Design the housing that stands on a microscope's base over the lamp. It holds the collector lens, and above that a loose 45 mm filter which the user lifts out with two fingers.

Heights count from the base's flat top, a 65 mm round on the light axis, its edge rounded 1 mm, with a 35 mm light opening. Three screw holes come up through its 3 mm roof on a 23 mm radius, the first pointing forward, the others 120 degrees apart. The lens is 42 mm across, flat side up, with a 2.8 mm thick rim that must rest at 16.5 mm. Its belly, 38.4 mm across, hangs 8.5 mm below the rim. The condenser never comes lower than 48 mm.

A 20 W halogen lamp burns 36 mm below the base's top, so the material must be rated V-0. The only loads are lens, filter and fingers. Yearly need: 20,000.

A 20 W lamp close below and the V-0 rating lead to flame-retardant, glass-filled PBT, which keeps its shape when warm. It is injection moulded.

The lens rests at 16.5 mm on a ledge with a 39 mm hole, which lets the 38.4 mm belly through. The filter's seat is at 19.5 mm, 0.2 mm above the lens rim, so the filter never lies on the glass. Its pocket is at least 45.3 mm wide. Notches 20 mm wide at front and back, cut down to the filter's seat, let fingers reach its edge.

Between the 63 mm outside and the 49 mm bore the wall would be 7 mm thick, and would sink and cool slowly. Three grooves 4.5 mm deep leave 2.4 to 2.6 mm behind them and form four fins. They need side slides in the mould.

Three bosses inside have 1.9 mm holes, 7.5 mm deep, for 2.2 mm thread-forming screws from below, so no screw shows.

The part in OpenSCAD (millimetres):

```openscad
// Light exit.

$fn = 180;
eps = 0.01;

DRAFT = 1;

EXIT_SCREWS = [for (a = [0, 120, 240]) 23 * [cos(a), sin(a)]];
EXIT_D = 63;
EXIT_FIN = 2.25;
EXIT_GAP = 2.5;
EXIT_FINS = 4;
EXIT_LEDGE = 14;
EXIT_H = 22.5;
EXIT_DECK = EXIT_FINS * (EXIT_FIN + EXIT_GAP) - EXIT_GAP;

NOTCH_W = 20;
NOTCH_Z = 19.5;
NOTCH_DRAFT = 20;

SCREW_DEPTH = 7.5;

// Revolves a profile given as [diameter, z] points.
module turned(outside, bore) {
    rotate_extrude()
        polygon([
            for (p = outside) [p[0] / 2, p[1]],
            for (i = [len(bore) - 1 : -1 : 0]) [bore[i][0] / 2, bore[i][1]]
        ]);
}

// A round peg of diameter d at the top, narrowing downward.
module boss(d, h, angle = DRAFT) {
    cylinder(h = h, d1 = d - 2 * h * tan(angle), d2 = d);
}

// A core pin of diameter d at the bottom, narrowing upward.
module pin(d, h, angle = DRAFT) {
    cylinder(h = h, d1 = d, d2 = d - 2 * h * tan(angle));
}

// A slot across the rim, narrowing toward its floor.
module notch() {
    floor_half = NOTCH_W / 2 - (EXIT_H - NOTCH_Z) * tan(NOTCH_DRAFT);
    top_half = NOTCH_W / 2 + eps * tan(NOTCH_DRAFT);
    rotate([90, 0, 90])
        linear_extrude(height = 60, center = true)
            polygon([
                [-floor_half, NOTCH_Z], [floor_half, NOTCH_Z],
                [top_half, EXIT_H + eps], [-top_half, EXIT_H + eps]
            ]);
}

fins = [
    for (k = [1 : EXIT_FINS - 1])
        let (z = k * (EXIT_FIN + EXIT_GAP))
            each [[EXIT_D, z - EXIT_GAP], [54, z - EXIT_GAP + 0.4], [54, z - 0.4], [EXIT_D, z]]
];

module housing() {
    difference() {
        union() {
            difference() {
                turned(
                    [[EXIT_D, 0], each fins, [EXIT_D, EXIT_DECK - 0.5], [EXIT_D - 1, EXIT_DECK],
                     [50, EXIT_DECK], [48.5, EXIT_H]],
                    [[49.4, 0], [48.8, EXIT_LEDGE], [39, EXIT_LEDGE], [39.2, EXIT_DECK],
                     [42.1, EXIT_DECK], [42.2, 19.5], [45.3, 19.5], [45.5, EXIT_H]]
                );  // takes a 45 mm filter
                notch();
            }
            for (p = EXIT_SCREWS)
                translate(p) boss(5.2, EXIT_LEDGE + eps);
        }
        for (p = EXIT_SCREWS)
            translate([p[0], p[1], -eps]) pin(1.9, SCREW_DEPTH + eps, 0.6);
    }
}

housing();
```
